A wafer pod tells the load port what it carries by round wells in its base plate: a sensor pin finds each one open or filled. This part fills a well so that the pin meets a face level with the plate's underside. The well is 10 mm across at its mouth, 9.8 mm at its end and 7.5 mm deep; a 4.6 mm hole leads on through the 2.5 mm floor above it, with 13.5 mm of free room beyond. It must stay in through washing and handling, yet come out by hand from above when the code changes. Each pod carries two, so 40,000 a year are needed.

The plug has to grip a moulded well whose size varies a little, and let go when pushed. I mould it in polypropylene, which is soft enough to crush locally. The body is 9.9 mm across, so it enters freely. Four small ribs stand 0.12 mm into the well's wall and do the gripping; they stop 1 mm short of the upper end, where the plug goes in first. The ribs taper with the well, so the bite stays even over their length.

The closed end is 1.2 mm thick and lies level with the underside. Above it the plug is a cup with a wall of 0.8 to 0.9 mm, which cools fast and gives a little. A stem of 3.6 x 1.2 mm rises from the closed end, passes the 4.6 mm hole and stands 4 mm above the well's floor. The 9.5 mm of room left over it is too low for most fingertips, so a flat screwdriver presses it. Level with the floor, it has pushed the plug 4 mm out, short of the 6.5 mm at which the ribs let go; the fingers then draw the plug out from below by its edge, with no tool near the flat face. So the plug as drawn misses the need to come out from above. The stem must stand 7 mm above the floor instead of 4: pressed level, it then pushes the plug 7 mm, the ribs are free and the plug drops out. That leaves 13.5 - 7 = 6.5 mm over the stem, enough for the screwdriver's blade.

The model, in FreeCAD:

```python
"""Info plug. Fills an information pad of the base, so that the port reads it as down."""

import FreeCAD as App
import Part
from FreeCAD import Vector
from math import radians, tan

DRAFT = 0.6
DATUM = -2  # SEMI E57: plane at the feet of the load port's pins, 2 below the base's underside, which is z = 0
SEAT = 2.5
WELL_D = 10
INFO_DEPTH = DATUM + 9.5
CRUSH = 0.12


def lean(height):
    return height * tan(radians(DRAFT))


def peg(d, z0, z1):
    """A round boss or cored hole, d across at z0, that narrows toward z1."""
    h = abs(z1 - z0)
    return Part.makeCone(d / 2, d / 2 - lean(h), h, Vector(0, 0, z0), Vector(0, 0, z1 - z0))


def block(length, width, z0, z1):
    """A pad of that size at z0, that narrows toward z1."""
    h = z1 - z0
    e = lean(h)
    x, y = length / 2, width / 2
    pad = Part.makeWedge(-x, 0, -y, -y + e, -x + e, x, h, y, y - e, x - e)
    pad.rotate(Vector(0, 0, 0), Vector(1, 0, 0), 90)  # the wedge narrows along y
    pad.translate(Vector(0, 0, z0))
    return pad


plug = peg(WELL_D - 0.1, 0, INFO_DEPTH)
rib = peg(1, 0, INFO_DEPTH - 1).translated(Vector(WELL_D / 2 + CRUSH - 0.5, 0, 0))
plug = plug.multiFuse([rib.rotated(Vector(0, 0, 0), Vector(0, 0, 1), a) for a in (0, 90, 180, 270)])  # crush ribs
plug = plug.cut(peg(WELL_D - 1.8, INFO_DEPTH, 1.2))
plug = plug.fuse(block(3.6, 1.2, 1, INFO_DEPTH + SEAT + 4))  # stands above the base, to be pushed out by

result = plug.removeSplitter()
Part.show(result)
```
